- One of two domed feet of a 380 g table-top toy, on the robot's left; 100,000 a year.
- Datum: table and the robot's upright axis, which also carries its centre of mass.
- Above: a bowl, part of a ball of radius 60.6 mm centred 64.9 mm up on the axis. Two pegs stand down from it, 5.2 mm across at their tips and widening upward by 0.7 degrees a side. Tips: 7 mm up, 31 mm out, one 17 mm ahead of the axis and one 11 mm behind.
- Below: a flat sole, its top 2.7 mm up, is screwed to the pegs and must hold the foot up. Its edge should not show.
- Room: up to 80 mm out and 60 mm ahead or behind, without crossing the middle.
- Loads: a 90 N pull straight down; finger pushes on the robot's front, 50 mm up, that tip it backward.

Finger pushes tip the robot backward, so the foot is an egg with its long end at the heel: 82 mm long, 58.8 mm wide, reaching 43 mm behind the axis. The toes turn out by 6 degrees.

It is a hollow ABS dome, injection moulded and pulled upward, about 22 mm high with a 2.2 mm wall. The top is cut to the bowl's ball and closed there by a 1.8 mm saddle, so the foot beds on its whole contact face. Two holes of 5.7 mm in the saddle slip over the pegs and locate it without screws of its own.

Round the bottom edge the wall is rebated. The outer 1.2 mm runs down as a lip and hides the sole; the inner 1 mm forms a step that rests on it. A 90 N pull spreads over about 210 mm of step, or 0.4 MPa.

The part in build123d (millimetres):

```python
"""Left foot."""

import functools
import math
from build123d import *

WALL = 2.2
INNER_WALL = 1.8
RIB = 1.2
PLAY = 0.15
DRAFT = 0.7
BOSS_D = 5.2
CORNER_R = 1
BOWL_R = 60.6
BOWL_Z = 4.3
FOOT_AT, FOOT_W, FOOT_TOE, FOOT_WAIST, FOOT_HEEL, FOOT_H, FOOT_FULL, FOOT_SPLAY, FOOT_Z = (39.2, -3.5), 58.8, 35, 31.5, 47, 22.7, 2.5, 6, 0.4
FOOT_PEGS, FOOT_PEG_Z, SOLE_T = [(31, -17), (31, 11)], 7, 2.3
Z = Vector(0, 0, 1)


def tan(degrees):
    return math.tan(math.radians(degrees))


def peg(at, way, d, length, draft=DRAFT):
    """A round boss or hole, d across where it starts, that widens by its draft."""
    plane = Plane(at, z_dir=way)
    return Solid.make_cone(d / 2, d / 2 + length * tan(draft), length, plane) if draft else Solid.make_cylinder(d / 2, length, plane)


def loop(points, even=True):
    """A smooth closed curve through the points."""
    way = (points[1] - points[-1]) * (2 / 3) - (points[2] - points[-2]) / 12
    if even:
        return Edge.make_spline([*points, points[0]], [way, way], parameters=list(range(len(points) + 1)), scale=False)
    return Edge.make_spline([*points, points[0]], [way.normalized()] * 2, scale=False)


def ball(depth):
    """The ball of which the bowl is a cap, smaller by depth."""
    return Pos(0, 0, BOWL_Z + BOWL_R) * Rot(0, 90, 0) * Solid.make_sphere(BOWL_R - depth).rotate(Axis.Z, 180)


def footprint(z, full=1.0, less=0.0, first=0):
    """The foot's egg-shaped outline at height z, scaled by full and smaller by less: 16 points, of which number 12, counted from 0, is the heel."""
    ring = [(math.cos(k * math.pi / 8), math.sin(k * math.pi / 8)) for k in range(first, first + 16)]
    reach = lambda s: FOOT_WAIST + ((FOOT_TOE if s > 0 else FOOT_HEEL) - FOOT_WAIST) * abs(s)
    points = [Vector(-c * (FOOT_W / 2 * full - less), -s * (reach(s) * full - less), z).rotate(Axis.Z, FOOT_SPLAY) + Vector(FOOT_AT) for c, s in ring]
    return Wire([loop(points)])


def foot_form(depth):
    """The foot's dome, smaller all round by depth."""
    sections = []
    for up in (0, 0.15, 0.3, 0.45, 0.6, 0.72, 0.82, 0.9, 0.95, 0.98, 0.993, 0.999):
        full = (1 - up ** FOOT_FULL) ** (1 / FOOT_FULL) * (1 - 0.015 * up)
        sections.append(footprint(FOOT_Z - depth / 4 + up * (FOOT_H - FOOT_Z - depth * 3 / 4), full, depth * full))
    return Solid.make_loft(sections)


def sole_form(less, z0, z1):
    return Solid.extrude(Face(footprint(z0, 1, less, 12)), Z * (z1 - z0))


@functools.cache
def foot():
    with BuildPart() as room:
        add(foot_form(WALL))
        add(ball(-INNER_WALL), mode=Mode.SUBTRACT)
        fillet(room.faces().filter_by(GeomType.SPHERE).edges().filter_by(GeomType.BSPLINE), CORNER_R)
    with BuildPart() as part:
        add(foot_form(0))
        add(ball(-0.03), mode=Mode.SUBTRACT)
        add(room.part, mode=Mode.SUBTRACT)
        add(sole_form(RIB, -1, FOOT_Z + SOLE_T), mode=Mode.SUBTRACT)
        add([peg((x, y, FOOT_PEG_Z), Z, BOSS_D + 2 * PLAY, 14) for x, y in FOOT_PEGS], mode=Mode.SUBTRACT)
    return part.part


with BuildPart() as part:
    add(foot())

result = part.part
```
